An electrical box slides in between the side plates of a welded mower frame, and at each end a gap of nominally 1.5 mm is left, which varies with the welding. The piece wanted here fills that gap, 400 a year, so that the bolts do not pull the frame in. From the centre of a 76 mm air opening that passes through plate and box, there are four M4 screws on a 71.5 mm square and two M8 bolts 102 mm below, 43 mm ahead and 27 mm behind; the faces overlap from 65 mm ahead to 52 mm behind, and down to 121 mm below.

Making the box fit tightly would mean forcing it past a frame that has moved in welding. A loose box with a plate picked to suit at each end costs less and goes in by hand.

The shim is flat DC01, laser-cut, 1.52 mm for the nominal gap. Where a frame differs, the same outline is cut from thinner or thicker sheet.

One plate of 106 × 164 mm covers both bolts, all four screws and the air opening. Every fastener then clamps solid metal, and the ring round the opening keeps the air from leaking into the gap. The edges stay 4 to 7 mm inside the overlap at front, rear and bottom, so nothing sticks out if it shifts.

The holes match the neighbours: 9 mm for M8, 4.5 mm for M4 and 76 mm for the air. The corners have a 4 mm radius.

The model, in CadQuery:

```python
"""Box shim. x points to the rear and y up; the origin is the mower's, so the centre of the air opening lies at (478, 376)."""

import cadquery as cq

SIDES = -1, 1
T_PANEL = 1.52
SHIM = ((420, 260), (526, 424))
BOX_BOLTS = [(435, 274), (505, 274)]
FAN_AT = (478, 376)
FAN_HOLES = 71.5
FAN_BORE = 76

FAN_SCREWS = [(FAN_AT[0] + a * FAN_HOLES / 2, FAN_AT[1] + b * FAN_HOLES / 2) for a in SIDES for b in SIDES]

(y0, z0), (y1, z1) = SHIM

result = (
    cq.Workplane("XY", origin=(y0, z0, 0))
    .box(y1 - y0, z1 - z0, T_PANEL, centered=False)
    .edges("|Z")
    .fillet(4)
    .faces(">Z")
    .workplane(origin=(0, 0, 0))
    .pushPoints([FAN_AT])
    .hole(FAN_BORE)
    .pushPoints(FAN_SCREWS)
    .hole(4.5)
    .pushPoints(BOX_BOLTS)
    .hole(9)
)
```
